Dirt and fingers should stay out of the hollow end of a ramp's side rail, where it is cut at 45° to make way for a hinge. The cut face is 49.5 mm long and the aluminium rail 30 mm wide, with a hollow 24 mm wide. Hinge plates lie flat against both sides of the rail and reach past the cut, 30 mm apart. A lug with an eye of 19.5 mm radius turns between them about a pivot 24.7 mm from the cut face, and nothing may stand out beyond the rail's flat back, where the cut ends. The piece carries no working load, lives outdoors, and is needed 16,000 times a year.

Between the cut face and the lug's eye there are 24.7 - 19.5 = 5.2 mm. A 3 mm plate leaves about 2 mm of running clearance, and with no load to carry it need not be thicker.

The plate is 28 mm wide, which covers the 24 mm hollow with 2 mm to spare on each side and stays 1 mm clear of each hinge plate, so it cannot hold them off the rail. Its length is 46.5 mm, 3 mm less than the cut. At 45° the outer edge of a 3 mm plate then ends exactly flush with the rail's back.

It is 6061-T6 aluminium, blanked from strip and tumbled, with 1.5 mm corners. A weld along each short end is enough to hold it, and no bead is needed beside the hinge plates.

CAD program (FreeCAD, mm):

```python
"""Slant cap."""

from math import hypot, radians, tan

import FreeCAD as App
import Part
from FreeCAD import Vector

RAIL_T = 30
RAIL_D = 50
NOSE_R = RAIL_T / 2
CAP_T, CAP_R, SLANT_CAP_W = 3, 1.5, 28
GATE_SLANT = 45
GATE_RUN = (RAIL_D - NOSE_R) * tan(radians(GATE_SLANT))
SLANT_L = hypot(GATE_RUN, RAIL_D - NOSE_R) - CAP_T  # the cap ends flush with the back, clear of the lug

cap = Part.makeBox(SLANT_L, SLANT_CAP_W, CAP_T, Vector(-SLANT_L / 2, -SLANT_CAP_W / 2, 0))
upright = [e for e in cap.Edges if e.BoundBox.ZLength > CAP_T / 2]
result = cap.makeFillet(CAP_R, upright)

Part.show(result)
```
